The furnace's insulation needs a lid. Datum is the middle of the furnace, x across, y along. The cavity is 66 × 94 mm with 7 mm corners.

A hearth at up to 450 °C, 24 × 70 mm and centred at x 6, rises through the lid. Heater and sensor leads leave both of its ends between x −3 and 15, and need 8 mm beyond it. Two 6 mm posts pass at x −13, y ±31. The lid rests on two spacers at x 26.5, y ±14, with a 0.4 mm toothed washer on each, where M3 screws also hold ceramic mains terminals on top. Each terminal has a 2 mm peg, 6.5 mm from its screw toward +y, to stop it turning. The lid is earthed through the washers and spacers. We build ten furnaces a year.

Next to a 450 °C hearth and under mains terminals, the lid has to be a metal that keeps its strength and can be earthed. I take 1 mm stainless 304, laser-cut flat, with a black oxide finish. The toothed washers bite through the oxide, so the lid must not be fitted without them.

The outline is 65 × 93 mm, 0.5 mm inside the cavity all round. Even 400 K warmer, the long side grows by 93 × 0.000017 × 400 = 0.6 mm, or 0.3 mm at each end. Across, the screws hold the lid at x 26.5, so its far edge moves 59 × 0.000017 × 400 = 0.4 mm. Screwed down in the middle of the cavity, it cannot jam against the walls.

The window leaves 1.5 mm round the hearth so that they never touch. It runs on at both ends as a lead opening, 18 mm wide, out to y ±43, with 3.5 mm of plate left beyond.

The posts get 7.5 mm holes, which leave 0.75 mm round each post. These holes lie 50 mm from the middle between the screws, so 400 K warmer they move 50 × 0.000017 × 400 = 0.34 mm. A 6.5 mm hole, with only 0.25 mm round the post, would bind. Between each hole and the window 1.75 mm of plate is left. The terminals get 3.4 mm holes for their screws and 2.3 mm holes for their pegs.

The part in CadQuery (millimetres):

```python
"""Top plate, drawn in its place: z counts up from the machine's deck, so the underside lies at 161.4."""

import cadquery as cq

M3_CLEAR = 3.4
TOOTHED_WASHER = {3: (6, 3.2, 0.4), 4: (8, 4.3, 0.5)}
THIN_SHEET = 1
CAVITY = (66, 94)
CAVITY_RADIUS = 7
FURNACE_FLOOR = 131
STATION_X = 6
HEARTH = (24, 70)
SHIELD_POST_D = 6
LID_POST = 30
SHIELD_X = -11
LID_Z = FURNACE_FLOOR + LID_POST + TOOTHED_WASHER[3][2]
TERMINALS = [(26.5, -14), (26.5, 14)]
TERMINAL_PEG_D, TERMINAL_PEG_AT = 2, 6.5
SHIELD_SCREWS = [(SHIELD_X - 2, -31), (SHIELD_X - 2, 31)]


def rounded_plate(x, width, length, radius):
    """A sheet with round corners at the plate's height, centred on x."""
    return (
        cq.Workplane("XY", origin=(x, 0, LID_Z))
        .rect(width, length)
        .extrude(THIN_SHEET)
        .edges("|Z")
        .fillet(radius)
    )


def hearth_window(room):
    return rounded_plate(STATION_X, HEARTH[0] + 2 * room, HEARTH[1] + 2 * room, room)


def make_top_plate():
    return (
        rounded_plate(0, CAVITY[0] - 1, CAVITY[1] - 1, CAVITY_RADIUS)
        .cut(hearth_window(1.5))
        .cut(rounded_plate(STATION_X, 18, 86, 2))  # heater and thermocouple leads
        .faces(">Z")
        .workplane(origin=(0, 0, 0))
        .pushPoints(SHIELD_SCREWS)
        .hole(SHIELD_POST_D + 1.5)  # room for the hot plate to grow
        .pushPoints(TERMINALS)
        .hole(M3_CLEAR)
        .pushPoints([(x, y + TERMINAL_PEG_AT) for x, y in TERMINALS])
        .hole(TERMINAL_PEG_D + 0.3)
    )


result = make_top_plate()
```
